Up to nine signal cables run side by side up the inside of a robot's shell. At each deck something must keep them in their row and off the deck's edge.

Datum: centreline of the first cable; x runs along the row, y away from the deck.

- Cables: 3 mm, soft jacket, at 4 mm pitch from x 0 to 32, square to the deck.
- They already carry plugs, so they can't be threaded through; they go in from the open end of the row, at high x.
- The deck's edge lies at y -9 up to x 4, then falls away to y -24 at x 40. The guide lies on the deck.
- M3 threads in the deck at (4, -22) and (20, -25).
- A panel stands at x -9.
- Dry, indoors, no load but the cables' weight.
- 120 a year.

A flat plate with one long slot does the whole job, so I mill it from 3 mm ABS sheet with a 2 mm cutter, which passes even the narrowest part of the slot. It mustn't go on the laser: ABS melts and chars there, and its fumes hold hydrogen cyanide. It needs no bend and no mould, and the plastic is kind to the jackets.

The slot is 3.1 wide for 3 mm cables and runs from x -1.8 to 33.8, enough for nine at their pitch. It opens at the end of the plate through a throat of 2.5. A soft jacket squeezes through that and can't fall back out, so cables go in one at a time with their plugs on.

The plate is 46 by 38 mm. It reaches from y -32, well onto the deck, to y 6, which leaves a strip of 4.4 outside the slot. The slot's inner side is at y -1.6, so the cables hang clear of the metal edge. Two 3.4 mm holes take the screws. The shape works either way up, so one piece serves both ends of a deck.

CAD program (build123d, mm):

```python
"""Cable comb."""

from build123d import *

DOOR_T = 3
LANE_PITCH = 4
COMB_HOLES = ((4, -22), (20, -25))
CLEAR = {2: 2.4, 3: 3.4, 4: 4.5, 5: 5.5, 6: 6.6, 8: 9}  # clearance holes

with BuildPart() as comb:
    with BuildSketch():
        with Locations((17, -13)):
            RectangleRounded(46, 38, 2)
        with Locations((4 * LANE_PITCH, 0)):
            SlotCenterToCenter(8 * LANE_PITCH + 0.4, 3.1, mode=Mode.SUBTRACT)
        with Locations((10 * LANE_PITCH - 3, 0)):
            Rectangle(10, 2.5, mode=Mode.SUBTRACT)
        with Locations(*COMB_HOLES):
            Circle(CLEAR[3] / 2, mode=Mode.SUBTRACT)
    extrude(amount=DOOR_T / 2, both=True)

result = comb.part
```
